Where a steel shaft enters the plastic handle of a hand drill, the neck needs a hoop against splitting and a clean, closed front. Measure from the handle's front plane. The neck is 19.08 mm in diameter and runs from 1 mm back to a 20.6 mm shoulder at 9.5 mm; at the front, a plastic sleeve 13 mm across offers a seat at zero. The shaft emerges through the middle, 9.45 mm in diameter. The drill's frame stands 0.8 mm ahead and must not be touched, since a pin elsewhere fixes the handle. A rivet on the crank passes 12 mm from the axis. The hoop must stay on if the plastic shrinks, while the handle takes 100 N sideways. It is in plain view, in damp air, and 30,000 are used each year.

A shallow cup does both jobs, and pressing is the cheap way to make one by the thousand. It is drawn from 0.5 mm DC01 steel, pierced, trimmed and nickel-plated against damp.

The cup is 20 mm across and 10 mm long. Its floor rests on the sleeve and leaves 0.3 mm to the frame, while its rim reaches the shoulder. Outside, it stays 2 mm clear of the crank's rivet. The 19 mm inside grips the neck by 0.08 mm on the diameter. A 10 mm hole clears the shaft by about 0.27 mm all round. The outer corner has a 1.5 mm radius, which leaves 1 mm inside, or two thicknesses, for the draw.

The press fit could loosen as the plastic shrinks. One dimple, 0.7 mm deep and 5 mm from the floor's outer face, is therefore punched into the neck after fitting.

CAD program (CadQuery, mm):

```python
"""Ferrule. z = 0 is the floor's outer face, 0.5 mm ahead of the handle's front plane; z runs back along the handle."""

import cadquery as cq

ferrule_d, ferrule_length, ferrule_t, ferrule_radius = 20, 10, 0.5, 1.5
ferrule_hole = 10
dimple_r, dimple_depth, dimple_at = 2, 0.7, 5  # stakes the ferrule to the neck


def ferrule_blank():
    return (
        cq.Workplane("XY")
        .circle(ferrule_d / 2)
        .extrude(ferrule_length)
        .faces("<Z")
        .edges()
        .fillet(ferrule_radius)
        .faces(">Z")
        .shell(-ferrule_t)
        .faces("<Z")
        .workplane(origin=(0, 0, 0))
        .hole(ferrule_hole)
    )


punch = (dimple_depth - dimple_r - ferrule_d / 2, 0, dimple_at)
bulge = (
    cq.Workplane("XY", origin=punch)
    .sphere(dimple_r + ferrule_t)
    .intersect(cq.Workplane("XY").circle((ferrule_d - ferrule_t) / 2).extrude(ferrule_length))
)
ferrule = (
    ferrule_blank()
    .union(bulge)
    .cut(cq.Workplane("XY", origin=punch).sphere(dimple_r))
)

result = ferrule
```
